- Middle wheel of a small clockwork train, fixed on a brass shaft that turns at 75 rpm.
- Axial datum: the shoulder on that shaft which the wheel sits against, at 0.
- Shaft seat: knurled, 1.8 mm across. Brass beyond the wheel is staked over it into a rim 0.3 mm thick.
- Mate: an 8-leaf pinion, module 0.3, 20°, profile shift +0.3, 6.0 mm away, from −0.5 to 1.3. Ratio 4 to 1.
- An arbor runs 7.2 mm from the shaft, with a collar of 1.9 mm radius beside the wheel.
- A mainspring fills the space beyond 1.0.
- Torque 5.6 N mm.
- 100,000 a year.

Thirty-two teeth at module 0.3 give the ratio, and a shift of −0.3 keeps the centres at 6.0 mm against the enlarged pinion. The tip radius comes to 5.0 mm, which passes the arbor's collar with 0.3 mm to spare.

Thickness is the real choice. Between the shoulder and the spring there is 1.0 mm, and the staked rim takes 0.3. I use 0.4 mm sheet, which leaves 0.3 mm of air. The teeth carry only 5.6 / 4.8 = 1.2 N, so they need no more.

Mild steel DC01 is cheap and blanks cleanly at this tooth size. Teeth and bore come in one stroke, so they are concentric. The bore is 1.75 mm, 0.05 under the knurl, which bites in and carries the torque while the staked rim stops the wheel from walking off. The web stays solid, as holes in it would gain nothing at this size.

CAD program (CadQuery, mm):

```python
"""Second wheel."""

import math
import cadquery as cq

MODULE, SHIFT, BACKLASH = 0.3, 0.3, 0.05
SECOND_TEETH = 32
WHEEL_T = 0.4
KNURL_D = 1.8
KNURL_GRIP = 0.05


def polar(r, angle):
    return r * math.cos(math.radians(angle)), r * math.sin(math.radians(angle))


def tooth_flank(teeth, shift):
    """Radius and half angle along the involute flank of a tooth, from root to tip."""
    pitch, alpha = MODULE * teeth / 2, math.radians(20)
    base, root, tip = pitch * math.cos(alpha), pitch - MODULE * (1.25 - shift), pitch + MODULE * (1 + shift)
    involute = lambda a: math.tan(a) - a
    thick = MODULE * (math.pi / 2 + 2 * shift * math.tan(alpha)) - (BACKLASH if shift < 0 else 0)
    half = lambda r: math.degrees(thick / (2 * pitch) + involute(alpha) - involute(math.acos(min(base / r, 1))))
    return [(r, half(r)) for r in (root, base, (base + tip) / 2, tip)]


def gear_outline(teeth, shift):
    """A gear with a tooth on +x."""
    flank = tooth_flank(teeth, shift)
    outline = cq.Workplane("XY").moveTo(*polar(*flank[0]))
    for k in range(1, teeth + 1):
        mid = 360 * k / teeth
        root, low, middle, tip = [polar(r, mid - half) for r, half in flank]
        outline = outline.lineTo(*root).lineTo(*low).threePointArc(middle, tip)
        root, low, middle, tip = [polar(r, mid + half) for r, half in flank]
        outline = outline.lineTo(*tip).threePointArc(middle, low).lineTo(*root)
    return outline.close()


WHEEL_BORE = KNURL_D - KNURL_GRIP

result = (
    gear_outline(SECOND_TEETH, -SHIFT)
    .extrude(WHEEL_T)
    .faces(">Z")
    .workplane(origin=(0, 0, 0))
    .hole(WHEEL_BORE)
)
```
